A toy quadcopter of 123 g with its camera lands on four legs, one under each diagonal arm, and may come to rest on a single one, which then carries 1.2 N; a hard landing gives more. Each leg mounts on a flat pad under the belly, 64.8 mm above the floor: a hole for a 1.4 x 4 mm thread-forming screw lies 27.5 mm from the craft's centre, and a 3.7 mm hole, 4.9 mm deep, at 34.5 mm on the same line. The craft must not tip on a 30° slope with its mass centre 75 mm up, and from above no leg may show beside its arm, which is 16 mm wide at the narrowest. Owners replace legs themselves; 800,000 are made a year.

For 30° the feet must stand at least 75 x tan 30° x √2 = 61 mm from the centre. I put them at 77 mm, which gives about 36°.

PP springs, and bends rather than cracks; how hard a landing it takes is to be tested.

- **Leg.** It bows outward under the arm and tapers from 7.2 x 4 mm to 3.2 x 2.4 mm. These sizes are measured level; the leg leans 42° at the root, so square to its line it is only 5.4 x 4 mm there. The stress is 1.2 N x 42.5 mm / 11.4 mm³ = 4.5 MPa. Halfway down it is still 3.7 MPa, so the whole leg works as a spring.
- **Foot.** A round runner 12 mm long and 3 mm thick slides over carpet instead of digging in.
- **Mounting.** A 3.6 mm peg stands right above the leg's root and takes the side load. One screw through the 1.2 mm pad holds it in place.
- **Tool.** It parts in the plane of the leg, so the curve needs no undercut. A single slide forms the screw hole.

The part in CadQuery (millimetres):

```python
"""Skid. A sprung leg with a short runner; it bows out under its arm, within the arm's outline. x runs outward along the arm from the craft's centre; z = 0 on top of the pad."""

import math
import cadquery as cq

PARTING = 77.2
CLEAR_D = 1.6
SKID_Z, SKID_SCREW_U, SKID_PEG_U, SKID_PEG_D, SKID_PEG_L, SKID_PAD_W, SKID_PAD_L, SKID_PAD_T = -12.4, 27.5, 34.5, 3.6, 4.5, 5.2, 14.4, 1.2
SKID_ROOT, SKID_ANKLE, SKID_BOW, SKID_FOOT_U, SKID_FOOT_D, SKID_FOOT_L = (7.2, 4), (3.2, 2.4), 0.3, 77, 3, 12  # sections: along the arm, across it
SKID_PAD_U = SKID_SCREW_U + (SKID_PAD_L - SKID_PAD_W) / 2


def oval(centre, across, up):
    """A closed section with the two half axes given; it starts at the end opposite to up."""
    points = [centre - up * math.cos(k * math.pi / 6) + across * math.sin(k * math.pi / 6) for k in range(12)]
    return cq.Wire.assembleEdges([cq.Edge.makeSpline(points, periodic=True, parameters=list(range(13)))])


SKID_DROP = PARTING + SKID_Z - SKID_FOOT_D / 2


def section(t):
    long, wide = (root + (ankle - root) * t for root, ankle in zip(SKID_ROOT, SKID_ANKLE))
    centre = cq.Vector(SKID_PEG_U + (SKID_FOOT_U - SKID_PEG_U) * (t + SKID_BOW * t * (1 - t)), 0, -SKID_PAD_T - (SKID_DROP - SKID_PAD_T) * t)
    return oval(centre, cq.Vector(0, wide / 2, 0), cq.Vector(long / 2, 0, 0))


pad = (
    cq.Workplane("XY")
    .moveTo(SKID_PAD_U, 0)
    .slot2D(SKID_PAD_L, SKID_PAD_W)
    .moveTo(SKID_SCREW_U, 0)
    .circle(CLEAR_D / 2)
    .extrude(-SKID_PAD_T)
)

leg = cq.Workplane(obj=cq.Solid.makeLoft([section(k / 4) for k in range(5)]))

r = SKID_FOOT_D / 2
straight = SKID_FOOT_L / 2 - r
bend = r * math.sqrt(0.5)
foot = (
    cq.Workplane("XZ", origin=(SKID_FOOT_U, 0, -SKID_DROP))
    .moveTo(-straight - r, 0)
    .threePointArc((-straight - bend, -bend), (-straight, -r))
    .lineTo(straight, -r)
    .threePointArc((straight + bend, -bend), (straight + r, 0))
    .close()
    .revolve(360, (0, 0, 0), (1, 0, 0))
)

peg = (
    cq.Workplane("XY", origin=(SKID_PEG_U, 0, 0))
    .circle(SKID_PEG_D / 2)
    .extrude(SKID_PEG_L)
    .faces(">Z")
    .chamfer(0.3)
)

result = pad.union(leg).union(foot).union(peg)
```
